In a small fan running at about 14,700 rpm, this tube joins the fixed housing, the motor's core and both bearings. All depths are from its outlet end.

- Two ball bearings, 3 x 7 x 3, at 0 to 3 and 13.2 to 16.2. A spring pushes the outer rings toward each other with 2.5 N. Inner rings, 4.3 across, must run free.
- Housing: plastic surrounds the first 2.9 and must hold the tube against turning and pulling.
- Motor core: bore 8.65, pushed on from the far end, to stop at 8.8.
- Insulating collar: bore 9.32, pressed on between 7.3 and 8.8.
- The rotor's boss, 8.2 across, stands at 18.3 and may move 0.3 before it must be stopped.
- Blade tips clear the duct by as little as 0.45, so the bearings must share an axis.
- -10 to 60 °C; 500,000 a year.

The bearings must share an axis, so both seats are turned in one chucking, from free-cutting brass C360 bar. Brass also doesn't creep under the steady spring load as plastic would.

The seats are 7.02, which leaves a film for retaining compound round the 7 mm rings. Between them the bore narrows to 6.2. That gives each outer ring a 0.41 shoulder and stays well clear of the inner rings. The far seat is 4.8 deep, so its bearing sits 1.8 inside the end.

Outside, a 9.4 head runs for 8.8 and then steps down to 8.6. The step stops the core, and the head takes the pressed collar. A groove 1 wide and 0.4 deep, 1 from the end, fills with the housing's plastic and holds the tube endways; a knurl on the head holds it against turning, since nothing would key a smooth head. The knurl is straight, of 0.5 pitch and 0.2 deep, and covers the first 2.5 only: the mould then seals on plain metal at 2.9, and the collar's seat stays 9.4.

The tube ends at 18, where it catches the boss. Chamfers of 0.2 lead the bearings in.

The model, in FreeCAD:

```python
"""Bearing tube. Origin at the outlet end. The head is knurled and grooved, and its shoulder stops the core."""

import FreeCAD as App
import Part
from FreeCAD import Vector

BEARING_D = 7
BEARING_W = 3
TUBE_L, TUBE_D, TUBE_BORE, TUBE_CHAMFER, SEAT_D = 18, 8.6, 6.2, 0.2, BEARING_D + 0.02  # the seats leave room for retaining compound
TUBE_HEAD_D, TUBE_HEAD_L, TUBE_GROOVE_AT, TUBE_GROOVE_W, INLET_SEAT_L = 9.4, 8.8, 1, 1, 4.8
TUBE_KNURL_L, TUBE_KNURL_DEEP, TUBE_KNURL_FLUTES = 2.5, 0.2, 59  # 0.5 pitch; it ends short of 2.9, where the mould seals


def cylinder(diameter, height, bottom):
    return Part.makeCylinder(diameter / 2, height, Vector(0, 0, bottom))


def ring(outside, bore, height, bottom):
    return cylinder(outside, height, bottom).cut(cylinder(bore, height, bottom))


tube = cylinder(TUBE_D, TUBE_L, -TUBE_L).fuse(cylinder(TUBE_HEAD_D, TUBE_HEAD_L, -TUBE_HEAD_L))
tube = tube.removeSplitter()
tube = tube.cut(cylinder(TUBE_BORE, TUBE_L, -TUBE_L))
tube = tube.cut(cylinder(SEAT_D, BEARING_W, -BEARING_W))
tube = tube.cut(cylinder(SEAT_D, INLET_SEAT_L, -TUBE_L))

inlet_edges = [e for e in tube.Edges if abs(e.CenterOfMass.z + TUBE_L) < 1e-4]
outlet_edges = [e for e in tube.Edges if abs(e.CenterOfMass.z) < 1e-4]
outlet_seat_edge = min(outlet_edges, key=lambda e: e.Length)
tube = tube.makeChamfer(TUBE_CHAMFER, inlet_edges + [outlet_seat_edge])

tube = tube.cut(ring(TUBE_HEAD_D, TUBE_D, TUBE_GROOVE_W, -TUBE_GROOVE_AT - TUBE_GROOVE_W))

# the knurl's V flutes
r = TUBE_HEAD_D / 2
outline = Part.makePolygon([
    Vector(r + TUBE_KNURL_DEEP, 0, 0),
    Vector(r, TUBE_KNURL_DEEP, 0),
    Vector(r - TUBE_KNURL_DEEP, 0, 0),
    Vector(r, -TUBE_KNURL_DEEP, 0),
    Vector(r + TUBE_KNURL_DEEP, 0, 0),
])
flute = Part.Face(outline).extrude(Vector(0, 0, -TUBE_KNURL_L))
tube = tube.cut([
    flute.rotated(Vector(0, 0, 0), Vector(0, 0, 1), 360 * i / TUBE_KNURL_FLUTES)
    for i in range(TUBE_KNURL_FLUTES)
])

result = tube
Part.show(result)
```
